A small plastic energy chain takes hoses from a machine's arm to a slider. Its fixed end needs a seat on the side of the arm's steel beam.

Datum: the beam's upright side wall, and the line of the chain's two screws.

- Chain: 40 mm wide, 22 mm high, with its middle 28 mm from the wall. Its end bracket lies flat on the seat.
- Two M4 × 8 screws go down through the bracket's 2.5 mm tongue, 19 and 37 mm from the wall.
- The tongue ends 10 mm past the screws.
- The chain's lower run moves 57 mm below the seat.
- A cover stands 58 mm from the wall. A window pane glued inside it stands 54 mm from the wall and starts 1 mm above the seat. The cover is lowered on from above.
- Load: weight and jerk of chain and hoses, taken as 50 N.
- Wood dust, indoors. 120 a year.

The load is slight: 50 N at the tip, 48 mm out, gives 50·48/(40·8²/6) = 6 MPa. The screws matter more. An M4 × 8 screw has 5.5 mm left below the tongue, so a plate 8 mm thick holds all of it without a nut, which would be hard to reach above the moving chain.

The plate stands out 48 mm, to the chain's outer edge, and stays 10 mm clear of the cover's sheet, and 6 mm clear of its pane as the cover comes down. It is 40 mm long, 20 mm each way from the screws, so the tongue's end is supported. Its underside is 49 mm above the lower run.

It is laser-cut S235, with a straight edge to weld to the beam, two M4 threads 18 mm apart, and 5 mm radii on the free corners.

The part in build123d (millimetres):

```python
"""Reach chain lug. The beam's wall is at y = -28, the screws are on x = 0, and the chain's seat is z = 0."""

import math
from build123d import *

LUG_T = 8
ARM_Y = 30
ARM_W = 80
REACH_CHAIN = (33, 40, 22, [180] * 13 + [135, 90, 45, 0, 0], 4, 18)
HOSE_Y = -38
SUB = Mode.SUBTRACT


def polar(r, degrees):
    return r * math.cos(math.radians(degrees)), r * math.sin(math.radians(degrees))


def about(centres, pattern):
    return [(a + x, b + y) for a, b in centres for x, y in pattern]


def prism(sketch, z0, z1, plane=Plane.XY, mode=Mode.ADD):
    """Extrudes a sketch between two heights over a plane."""
    return extrude(plane.offset(z0) * sketch, amount=z1 - z0, dir=plane.z_dir, mode=mode)


def circles(d, points=((0, 0),)):
    with BuildSketch(mode=Mode.PRIVATE) as s:
        with Locations(*points):
            Circle(d / 2)
    return s.sketch


def outline(*corners):
    """A polygon; a third number rounds that corner."""
    turn = sum(a[0] * b[1] - a[1] * b[0] for a, b in zip(corners, corners[1:] + corners[:1]))
    with BuildSketch(mode=Mode.PRIVATE) as s:
        Polygon(*[c[:2] for c in corners[::1 if turn > 0 else -1]], align=None)
        for x, y, r in (c for c in corners if len(c) > 2 and c[2]):
            fillet(s.vertices().sort_by_distance((x, y, 0))[0], r)
    return s.sketch


def holes(d, z0, z1, points=((0, 0),), plane=Plane.XY):
    prism(circles(d, points), z0, z1, plane, SUB)


def chain_pins(chain, headings=None):
    """The pins of an energy chain in its own plane, from the first end."""
    pins = [(0, 0)]
    for heading in headings or chain[3]:
        pins += about(pins[-1:], [polar(chain[0], heading)])
    return pins


def chain_holes(chain, end):
    """The two screws of a chain's first (0) or last (-1) end bracket: along and across."""
    return [(round(chain_pins(chain)[end][0] + chain[2] / 2 + 15), side * chain[5] / 2) for side in (-1, 1)]


width = REACH_CHAIN[1]
reach = ARM_Y - ARM_W / 2 - HOSE_Y
screw = REACH_CHAIN[4]
points = [(0, y) for _, y in chain_holes(REACH_CHAIN, 0)]

with BuildPart() as p:
    prism(outline((-20, -reach), (20, -reach), (20, width / 2, 5), (-20, width / 2, 5)), -LUG_T, 0)
    holes(screw, -LUG_T, 0, points)

result = p.part
```
